A small wire gate covers each feeding opening of a bird cage and is lifted by hand. This is its outermost wire. Heights are from the centre of the gate's lower crossbar; widths are from its middle.

- Two 2 mm crossbars, at 0 and 132.5 mm, are welded to it where they cross.
- It runs upright at -44.1 and +44.1 mm. The guide wires at 58.8 mm and the next gate wires at 29.4 mm are also 2 mm thick.
- Those next wires join above in a half circle centred at 139.5 mm.
- The gate lifts 72 mm, and must then stay below a rail at 257.5 mm.
- The cage wire under the gate has its top at -3.5 mm.
- Fingers grip the top edge; birds chew it. Coated 80 µm.
- Four per cage: 80,000 a year.

One wire goes up, over and down again, so the top edge, where fingers grip, has no cut ends. The wire is 2 mm, the same as its neighbours, which keeps 12.7 mm between it and the next gate wire.

The top is a half circle of 44.1 mm radius, centred at 139.5 mm like the one inside it. The 12.7 mm gap therefore stays the same all the way round. The arch ends at 139.5 + 44.1 + 1 = 184.6 mm; lifted 72 mm, it reaches 256.6 mm and just clears the rail.

Each leg is 141.5 mm long and runs 2 mm past the lower crossbar. That gives the resistance weld a full crossing and stays 1.5 mm above the cage wire.

It is S355 steel wire, bent by CNC in one plane with a single bend and two straight legs.

The model, in CadQuery:

```python
"""Outer arch, in the xy plane with y up. Its legs start at y = 0, 2 mm below the centre of the lower crossbar."""

import cadquery as cq

WIRE, CROSS, PITCH = 2, 3, 14.7  # mesh wire, cross wire (rib), spacing of mesh wires
REST = (WIRE + CROSS) / 2  # a wire that only lies on a rib
CROSS_PITCH = 135
ARCH_RISE = 7
GATE_TAIL = 2
GATE_BARS = 5, CROSS_PITCH + REST  # crossbars, over the centre of the cage wire under the gate; the upper one hangs on the next cage wire
GATE_LEG = GATE_TAIL + GATE_BARS[1] - GATE_BARS[0] + ARCH_RISE

radius = 3 * PITCH
d = WIRE

path = (
    cq.Workplane("XY")
    .moveTo(radius, 0)
    .lineTo(radius, GATE_LEG)
    .threePointArc((0, GATE_LEG + radius), (-radius, GATE_LEG))
    .lineTo(-radius, 0)
)

result = cq.Workplane("XZ", origin=(radius, 0, 0)).circle(d / 2).sweep(path)
```
